A cover is needed for the top of a robot arm's shoulder servo, which also carries a small camera hood on its front; take the servo's middle, on its level output axis, as datum. The servo is 32 mm along the axis and 24.7 mm deep and rises 10.1 mm, with a 20 mm horn whose face, 18.5 mm to the left, carries a bracket that turns with it, and a free M2 hole in its front, 12 mm left and 7.5 mm up; the frame below ends 25.6 mm down, inside a torso opening that reaches 19 mm left, 18.3 mm right, 15.8 mm forward and 15.5 mm back. The hood's flat back lies 15.5 mm forward, with a 2.2 mm screw hole 12.5 mm right and 0.7 mm down, a 2 mm pin 8.7 mm right and 3.8 mm down, and a 1 mm lead running down behind it. The servo can take 32 W when stalled, until its own overload cut-out acts; 200 a year, indoors.

I make it a cap that drops over the servo and is held by one M2 screw in the servo's free front hole, sunk in a small recess. It is seen from all sides, so it is printed in white resin with the supports inside.

Its left face stops 18 mm from the datum, 0.5 mm short of the bracket, and an arch leaves the horn 0.5 mm over its top and sides.

The hood is screwed on from inside, before the cap goes on, so its screw does not show in front. A 4.8 mm hole through the back lets the driver in, the pin's hole stops the hood from turning, and a groove 5 mm wide takes the lead.

A closed cap would trap the servo's heat, so the back has five upright slots of 3 x 16 mm. They bare only 2.3 cm² of the case, which at 10 W/m²K and 40 K above the room sheds about 0.1 W. They cannot carry off the 32 W of a stall, which the servo's overload cut-out must end. From 6 mm below the datum upward, the back slopes out into a brow. Below, it stays 15.2 mm deep to enter the torso.

The model, in build123d:

```python
"""Shoulder block. The brief's datum lies at (5.5, 0, 211); x runs to the right, y to the back and z up."""

from build123d import *

GAP = 0.2                       # a side, round a servo or tube in a printed pocket
SEAT = 0.1                      # a side, where screws draw a pocket's walls onto a servo
CLEAR = {2: 2.4, 2.2: 2.6, 2.5: 2.9, 3: 3.4, 4: 4.5}
HEAD_ROOM = {2: 4.6, 2.2: 4.8, 3: 6.2}
BIG_HEAD = 10.1
BIG_W = 24.7
BIG_H = 32
BIG_HORN_D = 20
BIG_FACE = 18.5
BIG_SIDE_HOLE = (-7.5, 12)                      # M2 hole in the servo's front: down from the datum, and left of it
SPINE_TOP = 185.4
BEAM_Z = 211
J1_FACE = -13                                   # x of the first horn
J1_X = J1_FACE + BIG_FACE
BLOCK_X, BLOCK_FRONT, BLOCK_TOP = (-12.5, 23.5), -15.5, 226
BLOCK_BACK, BLOCK_BROW, BLOCK_SLOPE = 15.2, 22.5, (205, 215)
BLOCK_VENT, BLOCK_VENTS, BLOCK_VENT_Z = (3, 16), 5, 204   # slots in its back
POD_X = (12.5, 23.5)
POD_CAMERA = (8, 6, 8)
POD_LEAD_W = 5
POD_LENS_Z = 196.5
POD_SCREW_Z, POD_SEAT = 210.3, 1.3              # screwed from inside the block
POD_PIN, POD_PIN_D, POD_PIN_L = (14.2, 207.2), 2, 1.8
BLOCK_RECESS = (4.4, 6.2)                       # round the front screw
X = Vector(1, 0, 0)
Y = Vector(0, 1, 0)


def block(xs, ys, zs, mode=Mode.ADD, r=0, along=Axis.Z, at=Location()):
    """A block between three pairs of faces, its edges along one axis rounded."""
    lows, highs = zip(*(sorted(pair) for pair in (xs, ys, zs)))
    solid = Solid.make_box(*(b - a for a, b in zip(lows, highs)), Plane(lows))
    add(at * (solid.fillet(r, solid.edges().filter_by(along)) if r else solid), mode=mode)


def pocket(xs, ys, zs, **options):
    block(xs, ys, zs, Mode.SUBTRACT, **options)


def boss(start, way, d, length, mode=Mode.ADD, at=Location()):
    add(at * Solid.make_cylinder(d / 2, length, Plane(start, z_dir=way)), mode=mode)


def bore(start, way, d, depth, at=Location()):
    boss(start, way, d, depth, Mode.SUBTRACT, at)


def both(size):
    return -size, size


def about(middle, width):
    return middle - width / 2, middle + width / 2


SERVO1_X = (J1_X - BIG_H / 2, J1_X + BIG_H / 2)
BLOCK_SCREW = (J1_X - BIG_SIDE_HOLE[1], BLOCK_FRONT + 1.7, BEAM_Z - BIG_SIDE_HOLE[0])
POD_MIDDLE = sum(POD_X) / 2
POD_SCREW = (POD_MIDDLE, BLOCK_FRONT + POD_SEAT, POD_SCREW_Z)

skirt = SPINE_TOP + 0.2
with BuildPart() as part:
    with BuildSketch(Plane.YZ.offset(BLOCK_X[0])):
        Polygon((BLOCK_FRONT, skirt), (BLOCK_BACK, skirt), (BLOCK_BACK, BLOCK_SLOPE[0]), (BLOCK_BROW, BLOCK_SLOPE[1]), (BLOCK_BROW, BLOCK_TOP), (BLOCK_FRONT, BLOCK_TOP), align=None)
    extrude(amount=BLOCK_X[1] - BLOCK_X[0])
    fillet([e for e in part.edges() if e.center().Z > skirt + 1 and not (e.center().Y > 0 and e.center().Z < BLOCK_TOP - 1 and e in part.edges().filter_by(Axis.X))], 1.4)
    pocket((SERVO1_X[0] - GAP, SERVO1_X[1] + SEAT), (-BIG_W / 2 - SEAT, BIG_W / 2 + GAP), (skirt, BEAM_Z + BIG_HEAD + GAP))
    # arch over the horn
    bore((BLOCK_X[0], 0, BEAM_Z), X, BIG_HORN_D + 1, 2)
    pocket((BLOCK_X[0], SERVO1_X[0]), both(BIG_HORN_D / 2 + 0.5), (skirt, BEAM_Z))
    with BuildSketch(Plane.XZ):
        with Locations((J1_X, BLOCK_VENT_Z)):
            with GridLocations(2 * BLOCK_VENT[0], 0, BLOCK_VENTS, 1):
                SlotOverall(BLOCK_VENT[1], BLOCK_VENT[0], rotation=90)
    extrude(amount=-BLOCK_BROW, mode=Mode.SUBTRACT)
    with BuildSketch(Plane.XZ.offset(-BLOCK_SCREW[1])):
        with Locations((BLOCK_SCREW[0], BLOCK_SCREW[2] - 0.8)):
            RectangleRounded(*BLOCK_RECESS, 1.2)
    extrude(amount=3, mode=Mode.SUBTRACT)
    bore(BLOCK_SCREW, Y, CLEAR[2], 3)
    bore(POD_SCREW, -Y, CLEAR[2.2], POD_SEAT)
    bore(POD_SCREW, Y, HEAD_ROOM[2.2], BLOCK_BROW - BLOCK_FRONT)      # on through the back, for the driver
    bore((POD_PIN[0], BLOCK_FRONT, POD_PIN[1]), Y, POD_PIN_D + GAP, POD_PIN_L + GAP)
    # groove for the camera's lead
    pocket(about(POD_MIDDLE, POD_LEAD_W), (BLOCK_FRONT, BLOCK_FRONT + 1.6), (skirt, POD_LENS_Z + POD_CAMERA[2] / 2))

result = part.part
```
